A gauge outside a hot-gas oven shows when its filter is clogged. It compares the pressures before and after the filter, up to 500 Pa apart. Two of these parts bring the pressures to ports in the rear wall.
- Datum: the wall's inner face. Each port is a stainless stub with a 6.5 mm bore that starts there and runs rearward.
- After the filter: the way leads straight forward through 8 mm holes in two sheets. The farther sheet's front face is 155 mm from the datum, and the pressure is to be taken beyond it. The filter's frame stands across the way at 170 mm. Between the wall and the nearer sheet, upright heaters 11.2 mm thick stand with their axes 18 mm to the left and right of the way; their sheaths reach 680 °C.
- Before the filter: any depth up to 300 mm will do. Cooling pipes run 35 mm above and below the axis.
- Gas at 350 °C with solvent vapour, and full vacuum at times. The only load is the part's own weight.
- 120 a year, preferably all alike.

Only pressure passes through, with hardly any flow, so a plain straight tube does the job. It is 6.35 mm outside with a 0.9 mm wall. That slides into the stub's 6.5 mm bore and passes the sheets' 8 mm holes with 0.8 mm all round, so the sheets can shift a little as they heat.

The length is 175 mm: 10 mm sits in the stub, and 165 mm reaches into the oven. The tube after the filter thus opens 10 mm beyond the second sheet, in the duct and not in the leak round its own hole, and stops 5 mm short of the filter's frame. The other place accepts any depth up to 300 mm, so the same length serves both and nobody can mix them up.

It is held only at the stub, where it is welded, and its free end can grow. 304 stands the solvent and the heat, even that of the heaters 9 mm away at 680 °C, and matches the stub. Sawing stock tube to length is all the work there is.

The part in OpenSCAD (millimetres):

```openscad
// Tap tube. One ends in the duct just ahead of the filter, the other just behind it.
// z = 0 is the end in the stub, 10 mm behind the wall's inner face; z runs forward into the oven.

$fn = 96;

WALL_Y = 770;
PIPE_D = 6.35;
PIPE_WALL = 0.9;
BAFFLE_Y = 615;

eps = 0.01;

length = WALL_Y - BAFFLE_Y + 20;

difference() {
    cylinder(d = PIPE_D, h = length);
    translate([0, 0, -eps])
        cylinder(r = PIPE_D / 2 - PIPE_WALL, h = length + 2 * eps);
}
```
